- Two of these form the fork that holds the rear eye of a snow-blade actuator at the front of a tracked machine.
- Datum: the pin axis, 8 mm diameter, across the machine.
- The eye is 20 mm wide, with a 9 mm radius, and sits midway between the ears, whose middle planes are 26 mm apart.
- The actuator's case is wider than the fork and begins 10.5 mm ahead of the pin. It swings from 26° below level to 19° above.
- The fork stands on a steel plate 42 mm wide and 80 mm high, its face 13 mm behind the pin. Bolts sit 27 mm above and below the pin's level.
- Load: up to 5.6 kN along the actuator, mostly pulling forward, shared by both ears.
- Salt, slush. 1,000 a year.

The swinging case sets the size of the free end. It passes 10.5 mm from the pin at every angle, so the ear is rounded to 9.5 mm about the pin and keeps 1 mm.

That leaves 5.4 mm of plate ahead of the 8.2 mm hole. At 2.8 kN a side, in 4 mm S235, the shear there is 2,800 / (2 × 5.4 × 4) = 65 N/mm².

At 26° the pull also has a part of 1.2 kN across the ear, which bends it at its foot. The outline therefore widens from the pin to about 33 mm at the plate. There 1,230 N × 13 mm on 708 mm³ gives 23 N/mm², and the direct pull adds about 20. The foot still stays between the two bolts.

The ear is one flat laser-cut piece, tumbled, with a straight edge for welding to the plate, and coated together with it.

The part in FreeCAD (millimetres):

```python
"""Nose ear."""

import math
import FreeCAD as App
import Part
from FreeCAD import Vector

PLATE = 4
NOSE_X = -389
PIN_HOLE = 8.2
NOSE_PIN = (-406, 356)

reach = NOSE_X - PLATE - NOSE_PIN[0]
r = 9.5

# The sides are the outer tangents to the round end and a circle of radius 19, 10 beyond the flat end.
out = math.acos((r - 19) / (reach + 10))
x, z = r * math.cos(out), r * math.sin(out)
half = (r - reach * math.cos(out)) / math.sin(out)

y = -PLATE / 2
top, bottom = Vector(x, y, z), Vector(x, y, -z)
top_corner, bottom_corner = Vector(reach, y, half), Vector(reach, y, -half)
outline = Part.Wire([
    Part.Arc(top, Vector(-r, y, 0), bottom).toShape(),
    Part.LineSegment(bottom, bottom_corner).toShape(),
    Part.LineSegment(bottom_corner, top_corner).toShape(),
    Part.LineSegment(top_corner, top).toShape(),
])
ear = Part.Face(outline).extrude(Vector(0, PLATE, 0))
ear = ear.cut(Part.makeCylinder(PIN_HOLE / 2, PLATE, Vector(0, y, 0), Vector(0, 1, 0)))

result = ear
Part.show(result)
```
